Please design the handle of a 200 g hand pipette, 20,000 a year. The fingers wrap it, a hook rests on the index finger, and the thumb presses a plunger on top with up to 45 N. It gets wiped with 70% ethanol.

Heights are from the lower end, on the plunger axis. A mechanism cartridge enters from below. Its top plate stops at 62.5, and two 2.2 mm countersunk screws hold it from the back at 8 and 35.2. Three 15 mm number drums on the axis are read from the front, between 39 and 55.5, behind a snapped-in pane. A calibration pin enters from the back at 16.6, through a port that a snap-in plug shuts: 5.5 mm, with a cap of 7.4 by 0.8 mm. An 11.2 mm plunger stem leaves at the top. Opposite the hook, an ejector post 8 mm wide runs from 10.8 to 18.3 mm off axis. These are its sizes under its thumb pad; it narrows downward by 0.6° a side. The pad's underside is at 116 and drops 7.5. A 22.9 mm collar turns in the mouth. The hook takes a coloured snap-in inlay.

A closed grip with a hook, a window and a deep bore suits one moulding. PC is tough and stiff enough for a 1.5 mm wall at the mouth. Ethanol can crack it where it stays under stress, and countersunk heads wedge the wall, so the two screws are only lightly tightened.

The side under the hook is a 13.2 mm radius and the flanks lean in 11° toward the ejector's side, so fingers close round it. Seventeen grooves, 0.35 mm deep at 5.12 mm pitch, add grip. The hook stands out 23 mm and blends into the body at 2 mm radius. It is hollowed from above, which avoids a thick lump and gives the inlay's skirt a place to snap. The two snap grooves are 0.3 mm undercuts, so the mould needs a small lifter for each.

The bore drafts 0.6° a side for a long core from below. Three ribs in it end at 62.5 mm and form the cartridge's shoulder. A second core from above forms the stem hole, at 11.44 mm, and the ejector's shaft, which drafts like the post and leaves it 0.25 mm of play a side when the pad is down. The step under the thumb pad lies at 103.6 mm, so 5 mm remains when the pad is down. The pane sits in a recess larger than its opening, on a ledge all round.

The part in FreeCAD (millimetres):

```python
"""Handle. Z = 0 is its lower end; handle_screws, port_z and frame_z count from a point handle_z below that."""

import math

import FreeCAD as App
import Part
from FreeCAD import Vector

DRAFT = 0.6
screw_d = 2.2
bead = 0.3
handle_z, handle_r, front_arc, cheek_r, handle_back, handle_flare = 149, 13.2, 130, 13.3, 19.5, 0.6
handle_lean, handle_corner, handle_crown, handle_wall = 11, 5.5, 40, 1.5
handle_top, hook_blend = [(-19, 125.4), (0, 123.5), (12, 121.6)], 2
step_x, step_z, roof_t = 10.6, 103.6, 2.2
groove_top, groove_pitch, groove_w, groove_depth, long_grooves, short_grooves = 96, 5.12, 1.1, 0.35, 8, 9
swoosh = [(-7, 107.6), (1, 106.1), (9.5, 103.9)]
window_z, window_w, window_h, pane_w, pane_h = 44, 6.1, 23.5, 7.9, 25.8
pane_y = 12
hook_rows = [((-7.5, 124.4), (-7.5, 108), 8.4), ((-14, 124.7), (-14, 115), 8.2), ((-20.5, 125.1), (-20, 118), 8), ((-28.5, 122.5), (-26, 117.9), 7.6),
             ((-33.4, 117.7), (-31, 115), 6.8), ((-35.7, 113), (-33.8, 111.8), 5.4), ((-36.2, 110.5), (-34.8, 110), 3)]
inlay_face = [(-10.4, 125.2), (-20.5, 126), (-29.2, 123), (-33.9, 118.2), (-35.9, 114.4)]
inlay_bed = [(-10.4, 123.6), (-20.3, 124.4), (-28.3, 121.7), (-32.7, 117.2), (-34.2, 114.4)]
inlay_widths, hollow_x, hollow_size, hollow_z, skirt_z, skirt_bead_z = (13, 8.6), -18.3, (12, 9.8), 119.8, 120.2, 120.8
rib_angles = (65, 180, 295)
handle_screws = (157, 184.2)
sunk_head_d = 4.2
sunk_y = 13
port_z = 165.6
port_d = 5.5
port_cap_d = 7.4
port_cap_t = 0.8
stem_d = 11.2
frame_z = 209
frame_t = 2.5
post_back = 18.3
post_w = 8

X, Y, Z = Vector(1, 0, 0), Vector(0, 1, 0), Vector(0, 0, 1)


def lean(height):
    """What the draft adds to a diameter over this height."""
    return 2 * height * math.tan(math.radians(DRAFT))


def polar(radius, angle):
    return Vector(radius * math.cos(math.radians(angle)), radius * math.sin(math.radians(angle)), 0)


def flip(point):
    """The same place on the other side of the handle."""
    return Vector(point.x, -point.y, point.z)


def arc(a, b, c):
    return Part.Arc(a, b, c).toShape()


def between(x0, x1, y0, y1, z, r0=0, r1=0):
    """A rectangle at height z, its corners rounded by r0 at x0 and by r1 at x1."""
    corners = []
    for x, y, r, angle in ((x0 + r0, y0 + r0, r0, 180), (x1 - r1, y0 + r1, r1, 270),
                           (x1 - r1, y1 - r1, r1, 0), (x0 + r0, y1 - r0, r0, 90)):
        corners.append([Vector(x, y, z) + polar(r, angle + turn) for turn in (0, 45, 90)])
    edges = []
    for k, (start, middle, end) in enumerate(corners):
        if (end - start).Length > 1e-6:
            edges.append(arc(start, middle, end))
        edges.append(Part.makeLine(end, corners[(k + 1) % 4][0]))
    return Part.Wire(edges)


def drafted_block(x0, x1, y0, y1, z, height):
    """A block that widens upward by the draft."""
    grow = lean(height) / 2
    return Part.makeLoft([between(x0, x1, y0, y1, z),
                          between(x0 - grow, x1 + grow, y0 - grow, y1 + grow, z + height)], True, True)


def grip_wedge(inset=0.0, flank_length=2 * handle_r):
    """Round on the hook's side, with flanks that lean in toward the ejector's side."""
    center = polar(cheek_r - handle_r, front_arc / 2)
    first, last = front_arc / 2 - 180, handle_lean - 90
    front_end = polar(handle_r - inset, first)
    cheek_middle = center + polar(cheek_r - inset, (first + last) / 2)
    cheek_end = center + polar(cheek_r - inset, last)
    flank_end = cheek_end + polar(flank_length, handle_lean)
    return [
        Part.makeLine(flank_end, cheek_end),
        arc(cheek_end, cheek_middle, front_end),
        arc(front_end, Vector(inset - handle_r, 0, 0), flip(front_end)),
        arc(flip(front_end), flip(cheek_middle), flip(cheek_end)),
        Part.makeLine(flip(cheek_end), flip(flank_end)),
    ]


def grip_section(inset, z):
    """The handle's section, drawn at height z."""
    along, outward = polar(1, handle_lean), polar(1, handle_lean - 90)
    crown = Vector(handle_back - handle_crown, 0, 0)
    # the flank ends where the corner's arc touches both it and the crown
    offset = polar(cheek_r - handle_r, front_arc / 2) + outward * (cheek_r - handle_corner) - crown
    flank_length = math.sqrt((handle_crown - handle_corner) ** 2 - offset.dot(outward) ** 2) - offset.dot(along)
    edges = grip_wedge(inset, flank_length)
    radius = handle_corner - inset
    center = crown + offset + along * flank_length
    backward = (center - crown).normalize()
    start = center + outward * radius
    middle = center + (outward + backward).normalize() * radius
    end = center + backward * radius
    edges += [
        arc(flip(start), flip(middle), flip(end)),
        arc(flip(end), crown + X * (handle_crown - inset), end),
        arc(end, middle, start),
    ]
    section = Part.Wire(edges)
    section.translate(Z * z)
    return section


def above(curve, drop=0.0):
    """All that lies over an arc, seen from the front."""
    a, b, c = [Vector(x, -20, z - drop) for x, z in curve]
    sides = Part.makePolygon([c, c + Z * 20, a + Z * 20, a])
    return Part.Face(Part.Wire([arc(a, b, c)] + sides.Edges)).extrude(Y * 40)


def hook():
    sections = []
    for (x0, z0), (x1, z1), half in hook_rows:
        crest, under = Vector(x0, 0, z0), Vector(x1, 0, z1)
        middle, up = (crest + under) * 0.5, (crest - under) * 0.5
        ring = [(0, 1), (0.58, 0.99), (0.92, 0.75), (1, 0.05), (0.9, -0.62), (0.55, -0.95), (0, -1)]
        ring += [(-u, v) for u, v in ring[-2:0:-1]]
        curve = Part.BSplineCurve()
        curve.interpolate(Points=[middle + Y * (half * u) + up * v for u, v in ring], PeriodicFlag=True,
                          Parameters=[float(k) for k in range(13)])
        sections.append(Part.Wire([curve.toShape()]))
    return Part.makeLoft(sections, True, False, False, 8)


def inlay_form(play, cover):
    """What lies on the inlay's bed, up to the corners given."""
    (root_w, tip_w), root_x, tip_x = inlay_widths, inlay_face[0][0], inlay_face[-1][0]
    bed = [Vector(x, -root_w, z) for x, z in inlay_bed]
    curve = Part.BSplineCurve()
    curve.interpolate(bed)
    sides = Part.makePolygon([bed[-1]] + [Vector(x, -root_w, z) for x, z in reversed(cover)] + [bed[0]])
    form = Part.Face(Part.Wire([curve.toShape()] + sides.Edges)).extrude(Y * (2 * root_w))

    length = root_x - tip_x + 1 + 2 * play
    x0 = (root_x + tip_x) / 2 - 0.6 - length / 2
    x1 = x0 + length
    root = root_w / 2 + play
    tip = root - length * math.tan(math.radians((root_w - tip_w) * 1.1))
    corners = [Vector(x0, -tip, step_z), Vector(x1, -root, step_z), Vector(x1, root, step_z), Vector(x0, tip, step_z)]
    plan = Part.Face(Part.makePolygon(corners + corners[:1])).extrude(Z * 40)
    plan = plan.makeFillet(2, [e for e in plan.Edges if e.CenterOfMass.x > x1 - 0.01 and abs(e.CenterOfMass.y) > 1])
    return form.common(plan)


def skirt_beads(play):
    """A bead along each side of the inlay's skirt, or its groove."""
    side = hollow_size[1] / 2
    points = [(side - 0.6, skirt_z - play), (side - 0.1, skirt_z - play), (side + bead, skirt_bead_z - play),
              (side + bead, skirt_bead_z + 0.2 + play), (side - 0.6, skirt_bead_z + 0.5 + play)]
    corners = [Vector(hollow_x - 2 - play, y, z) for y, z in points]
    one = Part.Face(Part.makePolygon(corners + corners[:1])).extrude(X * (2 * (2 + play)))
    return [one, one.mirror(Vector(0, 0, 0), Y)]


def post_section(z, play=0.0):
    return between(step_x + 0.2 - play, post_back + play, -post_w / 2 - play, post_w / 2 + play, z, 0, 2.5 + play)


def handle_room():
    """The bore, with three ribs whose lower ends are the shoulder for the cartridge's top plate."""
    shoulder = frame_z + frame_t - handle_z
    top = handle_top[0][1]
    room = Part.makeLoft([grip_section(handle_wall, 0), grip_section(handle_wall + lean(top) / 2, top)], True, True)
    room = room.cut(above(handle_top, roof_t))
    room = room.cut(drafted_block(step_x - roof_t + 0.2, 40, -20, 20, step_z - roof_t, 30))
    rib_top_r = 1.2 + 70 * math.tan(math.radians(1.25 * DRAFT))
    for a in rib_angles:
        place = polar(handle_r - handle_wall - lean(shoulder) / 2, a) + Z * shoulder
        room = room.cut(Part.makeCone(1.2, rib_top_r, 70, place))
    return room


def handle_pockets():
    """What is sunk from above: the ejector's step and shaft, the stem's hole, and the hook's bed and hollow."""
    step = drafted_block(step_x, 26, -16, 16, step_z, 40)
    shaft_z = frame_z + frame_t - handle_z
    shaft = Part.makeLoft([post_section(shaft_z, 0.2 - lean(step_z - shaft_z) / 2), post_section(step_z, 0.2)], True, True)
    stem_hole = Part.makeCylinder(stem_d / 2 + 0.12, 20, Vector(0, 0, handle_top[1][1] - 2 * roof_t))
    x, z = inlay_face[-1]
    bed = inlay_form(0.1, [(inlay_bed[0][0], 140), (x - 3, 140), (x - 3, z)])

    length, width = hollow_size
    hollow = Part.Face(between(hollow_x - length / 2, hollow_x + length / 2, -width / 2, width / 2, hollow_z, 2, 2)).extrude(Z * 10)
    slot_x, slot_y = hollow_x + length / 2 - 1.9, (width - 1) / 2
    slot = []
    for depth in (2.5, 0):
        inset = depth * math.tan(math.radians(5))
        slot.append(between(slot_x - 1.5 + inset, slot_x + 1.5 - inset, inset - slot_y, slot_y - inset,
                            hollow_z - depth, 1.2 - inset, 1.2 - inset))
    slot = Part.makeLoft(slot, True, True)
    return step.multiFuse([shaft, stem_hole, bed, hollow, slot] + skirt_beads(0.1)).removeSplitter()


def vee_groove(path, outward):
    """The cutter for a shallow V along a path that lies on the handle."""
    start = path[0].valueAt(path[0].FirstParameter)
    across = path[0].tangentAt(path[0].FirstParameter).cross(outward)
    vee = [start + outward * x + across * y
           for x, y in ((-groove_depth, 0), (groove_depth, -groove_w), (groove_depth, groove_w))]
    return Part.Wire(path).makePipeShell([Part.makePolygon(vee + vee[:1])], True, False)


def handle_skin():
    """The handle's outside, before it is hollowed."""
    along, outward = polar(1, handle_lean), polar(1, handle_lean - 90)
    path = grip_wedge()
    short_start = polar(handle_r, 180 - front_arc / 2)
    short = arc(short_start, Vector(-handle_r, 0, 0), flip(short_start))
    long_groove = vee_groove(path, outward)
    short_groove = vee_groove([short], polar(1, 180 - front_arc / 2))
    crease = vee_groove([arc(*[outward * handle_r + along * x + Z * z for x, z in swoosh])], outward)
    heights = [Z * (groove_top - k * groove_pitch) for k in range(long_grooves + short_grooves)]

    corner = path[0].Vertexes[0].Point
    outline = Part.Wire(path + [Part.makeLine(flip(corner), corner)])
    skin = Part.Face(outline).extrude(Z * (handle_top[0][1] + 7))
    crown = Part.makeCylinder(handle_crown, 3 * handle_z, Vector(0, 0, -1.5 * handle_z))
    crown.Placement = App.Placement(Vector(handle_back - handle_crown, 0, 0),
                                    App.Rotation(Y, handle_flare) * App.Rotation(Z, 180)) * crown.Placement
    skin = skin.common(crown)
    skin = skin.makeFillet(handle_corner, [e for e in skin.Edges if e.Length > step_z and e.CenterOfMass.x > handle_r])

    # the hook, blended where it leaves the round side
    skin = skin.fuse(hook())
    skin = skin.makeFillet(hook_blend, [e for e in skin.Edges if e.CenterOfMass.x > -handle_r
                                        and step_z < e.CenterOfMass.z < handle_top[0][1]])
    skin = skin.cut(above(handle_top))
    bottom = min(skin.Faces, key=lambda face: face.CenterOfMass.z)
    skin = skin.makeFillet(0.7, bottom.Edges)

    skin = skin.cut([long_groove.translated(h) for h in heights[:long_grooves]])
    skin = skin.cut([short_groove.translated(h) for h in heights[long_grooves:]])
    skin = skin.cut([crease, crease.mirror(Vector(0, 0, 0), Y)])

    skin = skin.cut(Part.makeBox(pane_w, 3, pane_h, Vector(-pane_w / 2, -pane_y - 3, window_z - pane_h / 2)))
    skin = skin.cut(Part.makeBox(window_w, 8, window_h, Vector(-window_w / 2, -handle_r - 4, window_z - window_h / 2)))
    for z in handle_screws:  # two screws hold the cartridge
        place = Vector(0, sunk_y, z - handle_z)
        skin = skin.cut(Part.makeCylinder(screw_d / 2 + 0.1, 3, place, -Y))
        skin = skin.cut(Part.makeCone(sunk_head_d / 2, 0, sunk_head_d / 2, place, -Y))
        skin = skin.cut(Part.makeCylinder(sunk_head_d / 2, 3, place, Y))
    place = Vector(0, handle_r, port_z - handle_z)  # the calibration port
    skin = skin.cut(Part.makeCylinder(port_d / 2, 3, place, -Y))
    skin = skin.cut(Part.makeCylinder(port_cap_d / 2 + 0.1, port_cap_t + 3, place - Y * port_cap_t, Y))
    return skin


handle = handle_skin().cut(handle_room()).cut(handle_pockets())

result = handle
Part.show(result)
```
